Two satellite aerials stand on the deck of a cargo drone. Each needs a firm bridge across the deck, between two removable covers.

Distances are from the deck's centre line and its level surface:
- The deck is level to a crease 55 mm out, rounded at 30 mm. It then falls 29 mm over the next 45 mm. The bridge seats on the level and on both slopes.
- The covers leave a strip 60 mm wide.
- A frame under the deck takes M5 screws 47 mm out on each side.
- The aerial's jack screws in at the centre with 6 mm of M10 thread.
- A plastic base straddles the bridge with an opening 48.4 mm wide and 6 mm high. Its four M3 screws stand 28 mm out and 16 mm fore and aft.
- The covers' seals lift the base with about 60 N.
- Outdoor use, 600 a year.

The base's opening settles the middle: a crown 48 mm wide and 6 mm thick. That is just enough for the jack's 6 mm of thread, and the M3 holes are tapped through it too. Strength isn't the issue. 60 N in the middle of the 94 mm between the M5 screws gives about 6 MPa beside the jack's hole.

The underside follows the deck with 0.03 mm of clearance, out to 97 mm on each side. The slopes then line the strap up before its screws are tight.

Because the top stays level while the deck falls away, the ends would be solid blocks 33 mm tall. A pocket 40 mm wide, 18 mm high and 36 mm deep lightens each, leaving a 3 mm roof and 4 mm walls. A 4.5 mm hole goes through each roof.

At 600 a year I mill it from 6061: the arch on edge, the pockets upright, the holes in a jig. It is anodised.

The model, in CadQuery:

```python
"""Strap. Bridges the deck between two covers and carries an aerial.
X = Y = 0 is the jack's axis. Z = 0 is the fuselage's seam, 130 below the deck's level surface."""

import math
import cadquery as cq

HALF_W, CREASE_X = 100, 55
RIDGE, SHOULDER = 130, 101
CREASE_R = 30
STRAP_W, STRAP_TOP, STRAP_X, STRAP_POCKET = 48, 136, 97, 36
CLEAR = {2.5: 2.9, 3: 3.4, 4: 4.5, 5: 5.5, 6: 6.6, 8: 9}
BOTH = (-1, 1)
GAP = 0.03  # between the deck and the strap

STRAP_SEATS = [(s * 47, 0) for s in BOTH]
BASE_SEATS = [(s * 28, t * 16) for s in BOTH for t in BOTH]

# The deck's section under the strap, set out by the gap
slope = (RIDGE - SHOULDER) / (HALF_W - CREASE_X)
level = RIDGE + slope * CREASE_X + GAP * math.hypot(1, slope)
under = RIDGE + GAP
crease = (level - under) / slope
foot = level - slope * STRAP_X

# The crease's arc runs from the level part to the slope
angle = math.atan(slope)
reach = (CREASE_R + GAP) * math.tan(angle / 2)
arc_in = crease - reach
arc_out = crease + reach * math.cos(angle)
arc_low = under - reach * math.sin(angle)

strap = (
    cq.Workplane("XZ")
    .moveTo(-STRAP_X, STRAP_TOP)
    .lineTo(-STRAP_X, foot)
    .lineTo(-arc_out, arc_low)
    .tangentArcPoint((-arc_in, under), relative=False)
    .lineTo(arc_in, under)
    .tangentArcPoint((arc_out, arc_low), relative=False)
    .lineTo(STRAP_X, foot)
    .lineTo(STRAP_X, STRAP_TOP)
    .close()
    .extrude(STRAP_W / 2, both=True)
)

pocket_top, pocket_floor = STRAP_TOP - 3, 115
pocket = (
    cq.Workplane("XY")
    .box(STRAP_POCKET, 40, pocket_top - pocket_floor)
    .edges("|X").fillet(4.2)
)
for s in BOTH:
    strap = strap.cut(pocket.translate((s * (STRAP_X - STRAP_POCKET / 2), 0, (pocket_top + pocket_floor) / 2)))

strap = (
    strap.faces(">Z").workplane(origin=(0, 0, STRAP_TOP))
    .pushPoints(STRAP_SEATS).hole(CLEAR[5], 12)
    .pushPoints([(s * (STRAP_X - 9), 0) for s in BOTH]).hole(CLEAR[4], 4)
    .pushPoints(BASE_SEATS).hole(3)
    .pushPoints([(0, 0)]).hole(10, 8)
)

result = strap
```
